Two diagonal corners of a 249 g folding quadcopter need this arm, 120,000 a year. From the hinge axis (x outward, z up from the arm's underside) it carries a motor at (83.4, -4.4), seated at z = 7: base 15.4 mm, three M1.6 screws on a 10 mm circle, leads 5.4 mm inboard, blades sweeping 7 mm above the seat. It turns in a body slot from z = 2.9 to 9.5, less a 0.2 shim on top, with a round end of 6.4 mm radius. Round the pin the body is open below the slot, down to a notched seat 8.4 across at z = 1.9, on which the cam rides. Stops meet the arm along (2.4, -5.9) to (6, -7.1) when open, and along y = 0.6 after 118 or 120 degrees. It turns with a 2.5 mm pin, stepped to 3 below z = 4.4 and to a head of 3.8, wider than the cam's bore, below z = 1.7, and holds a 6.2 mm cam with 2.4 mm lugs under a 6.1 mm spring of up to 30 N. Three 0.8 mm motor wires, and at one corner an antenna lead, pass the hinge. Thrust is 1.4 N; falls of 1 m occur. A cover closes it below, by 1.4 mm screws at x = 26, 46 and 66; a leg's cover adds two at (85, 1.2) and (85, -10).

Flight bends the hinge by only 1.4 x 83.5 = 117 N mm; falls and stiffness ask for more, so the arm is glass-filled nylon. It is moulded as a channel 10 wide and 11 high with 1.2 mm walls. Being open below, it needs no slide, and the wires are laid straight in.

Toward the hinge a ramp thins it to an eye 6.2 mm high and 12.4 across. A hub inside holds spring and cam, with slots that make the cam turn with the arm. The pin's bore is 2.475 mm, a press fit that keeps both captive.

The wires run round the hub in a 1.1 mm lane. The back of the eye is open over 127 degrees, so they leave freely both open and folded. A rib and a thicker roof carry the stop's push across this lane. Slotted cross ribs at x = 36 and 56 keep the wires in place and stiffen the channel. The 18 mm pod has a recessed motor seat, and ribs below it for a leg's knocks.

The part in CadQuery (millimetres):

```python
"""Arm A. It is built as its mirror image, arm B, with the motor at +y, and turned over in y by the last step."""

import math
import cadquery as cq

WALL = 1.2
THIN = 1.0
DRAFT, CORE_DRAFT = 1.5, 0.6
RUNNING_PLAY = 0.2
SMALL_PILOT = 1.1
SMALL_BOSS = 3.2
SMALL_DEPTH = 4.7
SEAT = 1.9
EYE_BOTTOM = 3.1
EYE_TOP = 9.3
PIN_D = 2.5
PIN_PRESS = 0.025
PIN_STEP = 4.4
EYE_R, WIRE_WAY, HUB_R, SLEEVE_D, WIRE_EXIT = 6.2, 1.1, 4.2, 4.3, (135, 262)
CAM_D = 6.2
RIDGE_HIGH = 0.9
RIDGE_TIP = 0.6
RIDGE_SUNK = 0.7
CAM_AT, EYE_ROOF, SPRING_SEAT, LUG_WIDE = SEAT + RIDGE_HIGH - RIDGE_SUNK, EYE_TOP - WALL, EYE_TOP - THIN, RIDGE_TIP + 2 * RIDGE_HIGH
MOTOR_AT = (83.4, 4.4)
BEAM_WIDTH, BEAM_HIGH = 10, 11
BEAM_IN, BEAM_OUT = MOTOR_AT[1] - BEAM_WIDTH / 2, MOTOR_AT[1] + BEAM_WIDTH / 2
NECK_KINK, NECK_ROOT = (13.6, BEAM_OUT), (0, 5.2)
RAMP_AT, RAMP_SKEW, RAMP_RUN = 12.2, 20, 1.6
POD_D, POD_HIGH, POD_BLEND, MOTOR_SEAT = 18, 9, 6, 7
DIMPLE_AT, DIMPLE_D = (7.6, 1.9), 1.4
COVER_SCREWS = (26, 46, 66)
COVER_BOSS = 2.5
WIRE_LANE, WIRE_GRIPS, NECK_RIB = BEAM_OUT - 2.6, (36, 56), (7.5, 2.4)
LEG_PAD, LEG_SCREW_AT = 2.4, (1.6, 5.6)  # the leg stands on a pad with two screws of its own
BASE_D = 15.4
MOTOR_PCD = 10
MOTOR_SCREWS = [(MOTOR_PCD / 2 * math.cos(a), MOTOR_PCD / 2 * math.sin(a)) for a in map(math.radians, (0, 120, 240))]
LEAD_HOLE_AT = -5.4


def slope(degrees):
    return math.tan(math.radians(degrees))


def oblong(wide, long, x=0, y=0):
    return [(x + i * wide / 2, y + j * long / 2) for i, j in ((1, -1), (1, 1), (-1, 1), (-1, -1))]


def outline(corners, z, inset):
    """The closed line through corners (x, y) at height z, moved inward by inset."""
    points = [cq.Vector(x, y, z) for x, y in corners]
    way = math.copysign(1, sum(a.cross(b).z for a, b in zip(points, points[1:] + points[:1])))
    moved = []
    for k, point in enumerate(points):
        come, go = (point - points[k - 1]).normalized(), (points[(k + 1) % len(points)] - point).normalized()
        inward = cq.Vector(0, 0, way).cross(come + go).normalized()
        moved.append(point + inward * (inset / math.cos(come.getAngle(go) / 2)))
    return cq.Wire.makePolygon(moved, close=True)


def taper(corners, z0, z1, angle=CORE_DRAFT, true_at=None):
    """A drafted prism that narrows from z0 to z1; the plan holds at z0, or at true_at."""
    rate = slope(angle) / math.copysign(1, z1 - z0)
    at = z0 if true_at is None else true_at
    return cq.Workplane(obj=cq.Solid.makeLoft([outline(corners, z, (z - at) * rate) for z in sorted((z0, z1))], True))


def post(x, y, z0, z1, d, angle=CORE_DRAFT):
    """A round boss or core pin, d across at z0, that narrows toward z1."""
    high = abs(z1 - z0)
    foot, way = cq.Vector(x, y, z0), cq.Vector(0, 0, math.copysign(1, z1 - z0))
    if not angle:
        return cq.Workplane(obj=cq.Solid.makeCylinder(d / 2, high, foot, way))
    return cq.Workplane(obj=cq.Solid.makeCone(d / 2, d / 2 - high * slope(angle), high, foot, way))


def boss(x, y, tip, root, d):
    """A boss that is d across at its tip, and grows toward its root."""
    return post(x, y, tip, root, d, -CORE_DRAFT)


def pilot(x, y, mouth, floor, d):
    """The cored hole of a thread-forming screw or pin, with its lead-in."""
    way = math.copysign(1, floor - mouth)
    r, lead = d / 2, 0.3
    return turned([(0, mouth - way * 0.1), (r + lead + 0.1, mouth - way * 0.1), (r, mouth + way * lead),
                   (r - abs(floor - mouth) * slope(0.55), floor), (0, floor)]).translate((x, y, 0))


def across(points, half=60):
    """A side view (y, z), drawn out along x."""
    return cq.Workplane("YZ").polyline(points).close().extrude(half, both=True)


def turned(points):
    """A half section (r, z), turned about z."""
    return cq.Workplane("XZ").polyline(points).close().revolve(360, (0, 0, 0), (0, 1, 0))


def pod_outline(start, inset, z):
    """Beam and pod in plan about the beam's middle line, blended into each other. start: the corners at the root, from the outer side."""
    half, r, blend = BEAM_WIDTH / 2 - inset, POD_D / 2 - inset, POD_BLEND + inset
    centre, arcs = cq.Vector(MOTOR_AT[0], 0, 0), []
    back = math.sqrt((r + blend) ** 2 - (half + blend) ** 2)
    for side in (1, -1):
        pivot, foot = centre + cq.Vector(-back, side * (half + blend), 0), centre + cq.Vector(-back, side * half, 0)
        touch = centre + (pivot - centre) * (r / (r + blend))
        arcs.append((foot, pivot + ((foot + touch) * 0.5 - pivot).normalized() * blend, touch))
    outer, inner = arcs
    plan = cq.Workplane("XY", origin=(0, MOTOR_AT[1], z)).moveTo(outer[0].x, outer[0].y)
    for x, y in start:
        plan = plan.lineTo(x, y)
    return (
        plan.lineTo(inner[0].x, inner[0].y)
        .threePointArc(inner[1], inner[2])
        .threePointArc(centre + cq.Vector(r, 0, 0), outer[2])
        .threePointArc(outer[1], outer[0])
        .close()
        .val()
    )


def beam(inset, z0, z1, angle=DRAFT):
    """Neck, beam and pod as one drafted body."""
    def level(z):
        t = inset + z * slope(angle)
        rate = (NECK_KINK[1] - NECK_ROOT[1]) / (NECK_KINK[0] - NECK_ROOT[0])
        drop, half = t * math.hypot(1, rate), BEAM_WIDTH / 2 - t
        return pod_outline([(NECK_KINK[0] + (drop - t) / rate, half), (NECK_ROOT[0], NECK_ROOT[1] - MOTOR_AT[1] - drop), (NECK_ROOT[0], -half)], t, z)
    return cq.Workplane(obj=cq.Solid.makeLoft([level(z0), level(z1)], True))


def ramp(neck, full, run, beyond, shift=0):
    """What the neck lacks above or below the beam: a skew ramp from the neck's level to the beam's."""
    side = [(-30, neck), (shift, neck), (shift + run, full), (shift + run, beyond), (-30, beyond)]
    return across(side, 45).rotate((0, 0, 0), (0, 0, 1), RAMP_SKEW - 90).translate((RAMP_AT, BEAM_IN, 0))


def arm_skin(inset):
    """The arm from outside, or its channel; the eye is left to make_arm_b."""
    top, (x, y) = BEAM_HIGH - inset, MOTOR_AT
    solid = beam(inset, -2 * inset, top)
    if not inset:
        solid = solid.faces(">Z").edges().fillet(0.7)
    dish = turned([(0, POD_HIGH - inset), (POD_D / 2 + 0.3 + inset / 2, POD_HIGH - inset), (POD_D / 2 + 3.3 + inset / 2, top + 1), (0, top + 1)])
    solid = solid.cut(ramp(EYE_TOP - inset, top + 0.5, RAMP_RUN * 1.3, top + 2, inset / 2)).cut(dish.translate((x, y, 0)))
    if inset:
        solid = solid.cut(post(x, y, MOTOR_SEAT - inset, top + 2, BASE_D + 0.2 + 2 * inset, -2))
    return solid


def under_neck():
    return ramp(EYE_BOTTOM, 0, 3 * RAMP_RUN, -5, 1)


def wire_notch():
    """The back of the eye is open. The wires lie round the hub, and leave it early when the arm is open, late when it is folded."""
    first, last = WIRE_EXIT
    angles = [math.radians(first + (last - first) * k / 2) for k in range(3)]
    rim = [(2 * EYE_R * math.cos(a), 2 * EYE_R * math.sin(a)) for a in angles]
    return taper([(0, 0), *rim], EYE_BOTTOM - 1, EYE_ROOF - 0.3, 1)


def wire_slot(x, y, top, wide):
    return taper(oblong(4, wide, x, y), EYE_BOTTOM - 1, top, 0.5)


def leg_screws():
    return [(LEG_SCREW_AT[0], side * LEG_SCREW_AT[1]) for side in (1, -1)]


def make_arm_b():
    x, y = MOTOR_AT
    roof = EYE_ROOF
    arm = (
        arm_skin(0)
        .union(post(0, 0, EYE_BOTTOM, EYE_TOP, 2 * EYE_R, CORE_DRAFT))
        .cut(arm_skin(WALL))
        .cut(post(0, 0, 0, roof + 0.05, 2 * (HUB_R + WIRE_WAY) + 0.16))
        .cut(under_neck())
        .cut(wire_notch())
    )
    # The hub holds cam and spring round the pin's sleeve. The wires run round one side of it; a web and a rib tie the other to eye and neck
    arm = (
        arm.union(boss(0, 0, CAM_AT, roof + 0.5, 2 * HUB_R - 0.1))
        .union(taper(oblong(2, WALL, EYE_R - 1.4), EYE_BOTTOM, roof + 0.5, -CORE_DRAFT).rotate((0, 0, 0), (0, 0, 1), -55))
        .union(taper(oblong(RAMP_AT - HUB_R + 0.6, 1.5, (RAMP_AT + HUB_R - 0.6) / 2, 0.6), EYE_BOTTOM, roof + 0.5, -CORE_DRAFT))
    )
    # A rib and a thicker roof carry the open stop's push over the wires to the pin
    arm = (
        arm.union(taper(oblong(2, 6.8, NECK_RIB[0] - 0.3, 3.2), EYE_BOTTOM, roof + 0.5, -CORE_DRAFT).cut(wire_slot(*NECK_RIB, roof, WIRE_WAY)))
        .union(taper([(-2, 0), (RAMP_AT - 1, 0), (RAMP_AT - 1, 7.9), (1.5, 5.4), (-2, 5.2)], roof - 1.2, roof + 0.5, -CORE_DRAFT))
        .cut(post(0, 0, CAM_AT - 0.1, SPRING_SEAT, CAM_D + RUNNING_PLAY + 0.05))
        .cut(taper(oblong(LUG_WIDE + RUNNING_PLAY, 2 * HUB_R + 0.2), CAM_AT - 0.1, PIN_STEP, true_at=PIN_STEP))
        .union(boss(0, 0, PIN_STEP, SPRING_SEAT + 0.3, SLEEVE_D))
        .cut(post(0, 0, PIN_STEP - 1, EYE_TOP + 1, PIN_D - PIN_PRESS, 0))
        .cut(post(*DIMPLE_AT, EYE_TOP + 0.1, EYE_TOP - 0.3, DIMPLE_D + 0.2, 45))
    )
    # Motor seat with its screw holes, the relief for the shaft's clip and the way for the leads
    floor = MOTOR_SEAT - WALL
    holes = cq.Workplane("XY", origin=(x, y, floor)).circle(2).pushPoints(MOTOR_SCREWS).circle(0.9).extrude(WALL)
    lead_hole = (
        cq.Workplane("XY", origin=(x + LEAD_HOLE_AT, y, floor))
        .box(3.4, 4, WALL, centered=(True, True, False))
        .edges("|Z")
        .fillet(1)
    )
    arm = arm.cut(post(x, y, MOTOR_SEAT, BEAM_HIGH, BASE_D + 0.2, -1)).cut(holes).cut(lead_hole)
    # Bosses of the cover, and the bosses and ribs that the leg's pad is drawn on to
    for at in COVER_SCREWS:
        arm = arm.union(boss(at, y, COVER_BOSS, BEAM_HIGH - WALL / 2, SMALL_BOSS))
        arm = arm.cut(pilot(at, y, COVER_BOSS, COVER_BOSS + SMALL_DEPTH + 1.5, SMALL_PILOT))
    for at in WIRE_GRIPS:  # cross ribs, whose slot grips the wires
        slot = wire_slot(at, WIRE_LANE, BEAM_HIGH - WALL - 1, 0.88)
        arm = arm.union(taper(oblong(THIN + 0.1, BEAM_WIDTH - 1.6, at, y), BEAM_HIGH - WALL / 2, EYE_BOTTOM).cut(slot))
    for dx, dy in leg_screws():
        arm = arm.union(boss(x + dx, y + dy, LEG_PAD, MOTOR_SEAT - WALL / 2, SMALL_BOSS))
        arm = arm.union(taper(oblong(THIN, 1.8, x + dx, y + dy * 1.25), MOTOR_SEAT - WALL / 2, LEG_PAD))
        arm = arm.cut(pilot(x + dx, y + dy, LEG_PAD, MOTOR_SEAT + 0.1, SMALL_PILOT))
    rib = taper(oblong(1.8, THIN + 0.2, POD_D / 2 - 1.5), MOTOR_SEAT - WALL / 2, LEG_PAD)
    for turn in (-142, -28, 28, 142):
        arm = arm.union(rib.rotate((0, 0, 0), (0, 0, 1), turn).translate((x, y, 0)))
    return arm


result = make_arm_b().mirror("XZ")
```
